Where a motor's cable leaves the plastic cover, dust must stay out and the edge must not chafe the cable. Another part takes the pull, so this one only seals and guides.

Measure from the cable's centre line. The cable is an oval of 14.4 x 10 mm, with its long side parallel to the motor's flat metal end plate, 8.4 mm away. The cover's wall is 2 mm thick and leans by 1.5 degrees. Its opening is 16.4 mm wide, ends 6.2 mm above the centre line with corners of 5.5 mm radius, and is open toward the end plate. It widens to 16.6 mm at 1 mm above the plate and, as a lead-in, to 17.4 mm at the plate. The cover comes down over the cable last and closes the opening against the plate. Expect workshop dust, a little oil and up to 85 °C. We need 12,000 a year.

Oil and 85 °C suggest nitrile rubber, moulded in one piece. A loose pin forms the hole, because it runs across the way the mould opens.

The outline follows the cover's opening, round at the top and flat at the foot, so the cover slides down over it. It is 0.2 mm larger all round, falling to 0.1 mm a side at 1 mm above the plate, where the opening has widened, and the foot stands 8.6 mm from the centre line against the plate's 8.4. Closing the cover therefore squeezes it on every side, except at the lead-in: over the last 0.75 mm above the plate the opening is up to 0.3 mm a side wider than the neck. There only the outer lip covers the gap, and reaches 0.3 mm past it. Nothing presses that lip on, as the neck is just as long as the wall and its lean together, so fine dust can creep in. The neck must widen with the lead-in, from 16.8 mm at 0.75 mm above the plate to 17.4 mm at its foot; the squeeze on the foot then pushes it into the gap. The hole is 14.0 x 9.6 mm and stretches onto the cable by 0.2 mm a side.

A lip on each face, 1.5 mm thick and 0.8 mm beyond the opening, keeps it in the wall. The neck between the lips is 2.4 mm long, not 2, because the wall leans by 0.4 mm over the height of the opening.

CAD program (FreeCAD, mm):

```python
"""Grommet. The origin is on the cable's centre line; y runs toward the end plate, so the top is at -y, and z runs out of the motor."""

import math
import FreeCAD as App
import Part
from FreeCAD import Vector

DRAFT = 1.5
COVER_WALL = 2
EXIT_H = 8.4
SLEEVE_EXIT = (7.2, 5)
GROMMET_W, GROMMET_TOP, GROMMET_CORNER, GROMMET_LIP, GROMMET_LIP_T, GROMMET_GRIP = 16.4, 6.2, 5.5, 0.8, 1.5, 0.2


def lean(depth, draft=DRAFT):
    return depth * math.tan(math.radians(draft))


GROMMET_NECK = COVER_WALL + lean(EXIT_H + GROMMET_TOP)


def grommet_outline(grow, z=0):
    """Flat where the cover squeezes it onto the end plate, round at the top."""
    w, foot, top, r = GROMMET_W / 2 + grow, EXIT_H + GROMMET_GRIP, -GROMMET_TOP - grow, GROMMET_CORNER + grow
    d = r * (1 - math.sqrt(0.5))
    left, left_top = Vector(-w, top + r, z), Vector(-w + r, top, z)
    right_top, right = Vector(w - r, top, z), Vector(w, top + r, z)
    foot_left, foot_right = Vector(-w, foot, z), Vector(w, foot, z)
    return Part.Face(Part.Wire([
        Part.makeLine(foot_right, foot_left),
        Part.makeLine(foot_left, left),
        Part.Arc(left, Vector(-w + d, top + d, z), left_top).toShape(),
        Part.makeLine(left_top, right_top),
        Part.Arc(right_top, Vector(w - d, top + d, z), right).toShape(),
        Part.makeLine(right, foot_right),
    ]))


def grommet_hole():
    ellipse = Part.Ellipse(Vector(0, 0, 0), SLEEVE_EXIT[0] - GROMMET_GRIP, SLEEVE_EXIT[1] - GROMMET_GRIP)
    return Part.Face(Part.Wire([ellipse.toShape()]))


neck = grommet_outline(GROMMET_GRIP).extrude(Vector(0, 0, -GROMMET_NECK))
outer_lip = grommet_outline(GROMMET_LIP).extrude(Vector(0, 0, GROMMET_LIP_T))
inner_lip = grommet_outline(GROMMET_LIP, -GROMMET_NECK).extrude(Vector(0, 0, -GROMMET_LIP_T))
grommet = neck.multiFuse([outer_lip, inner_lip]).removeSplitter()

hole_depth = 2 * COVER_WALL + GROMMET_LIP_T
grommet = grommet.cut(grommet_hole().extrude(Vector(0, 0, hole_depth)))
grommet = grommet.cut(grommet_hole().extrude(Vector(0, 0, -hole_depth)))

result = grommet
Part.show(result)
```
